On a paint carousel, a sprung bolt locks each work table by standing in a notch below the hub plate. Design the guide that it slides in. Everything is measured down from the hub plate's underside, which has four M6 threads on a 46 mm circle.

The bolt's stem is 15.9 mm thick. Its 36 mm head has its top at 77 mm when locked and must rise 15 mm. A 24 mm washer on the stem's upper end stops the bolt's fall with its lower face at 34 mm, and a spring of 23 mm outside diameter stands between washer and hub plate. A knock on the table pushes the head sideways with 640 N at 85 mm. The fitter sets the guide sideways with the bolt in its notch. The stem is greased, paint mist is about, and 200 guides are built a year.

The bolt's rise sets the length: its head comes up to 62 mm, so the guide ends there. From 34 to 62 mm the bore is 16 mm, a sliding fit with 0.1 mm of play. These 28 mm take the knock: 640 N acts 23 mm below the mouth, which puts about 1.2 kN on its edge. That is why it is C45, turned and blackened, rather than aluminium.

Above, the bore opens to 26 mm for washer and spring. The step between the two bores is the stop for the washer, and the hub plate closes the top, so no cap is needed.

The barrel is 34 mm outside, which leaves a 4 mm wall round the spring and still lets the M6 heads pass beside it. The rim is 58 mm across and 8 mm thick. Its 6.6 mm holes give the play to set the guide before the screws are tightened.

The part in FreeCAD (millimetres):

```python
"""Lock guide."""

import math
import FreeCAD as App
import Part
from FreeCAD import Vector

CLEAR = {3: 3.4, 4: 4.5, 5: 5.5, 6: 6.6, 8: 9, 10: 11, 12: 13.5, 16: 18}
LOCK_STEM = 16
LOCK_CIRCLE = 46
LOCK_LENGTH = 62
LOCK_FLANGE = 8
LOCK_POCKET = 34
EDGE = 0.5

# Outside and inside of the turned shape as (radius, z), with a chamfer on each edge that stands out
LOCK_GUIDE = [
    (34 / 2 - EDGE, -LOCK_LENGTH),
    (34 / 2, -LOCK_LENGTH + EDGE),
    (34 / 2, -LOCK_FLANGE),
    (58 / 2 - EDGE, -LOCK_FLANGE),
    (58 / 2, -LOCK_FLANGE + EDGE),
    (58 / 2, -EDGE),
    (58 / 2 - EDGE, 0),
    (26 / 2 + EDGE, 0),
    (26 / 2, -EDGE),
    (26 / 2, -LOCK_POCKET),
    (LOCK_STEM / 2 + EDGE, -LOCK_POCKET),
    (LOCK_STEM / 2, -LOCK_POCKET - EDGE),
    (LOCK_STEM / 2, -LOCK_LENGTH + EDGE),
    (LOCK_STEM / 2 + EDGE, -LOCK_LENGTH),
]


def polar(radius, angle, z=0):
    a = math.radians(angle)
    return Vector(radius * math.cos(a), radius * math.sin(a), z)


def circle_of(diameter, count, start=45, z=0):
    return [polar(diameter / 2, start + 360 * k / count, z) for k in range(count)]


def through(shape, d, places):
    box = shape.BoundBox
    holes = [
        Part.makeCylinder(d / 2, box.ZLength + 2, Vector(p.x, p.y, box.ZMin - 1))
        for p in places
    ]
    return shape.cut(holes)


def turn(points):
    corners = [Vector(r, 0, z) for r, z in points]
    face = Part.Face(Part.makePolygon(corners + corners[:1]))
    return face.revolve(Vector(0, 0, 0), Vector(0, 0, 1), 360)


LOCK_SCREWS = circle_of(LOCK_CIRCLE, 4)

guide = turn(LOCK_GUIDE)
guide = through(guide, CLEAR[6], LOCK_SCREWS)

result = guide
Part.show(result)
```
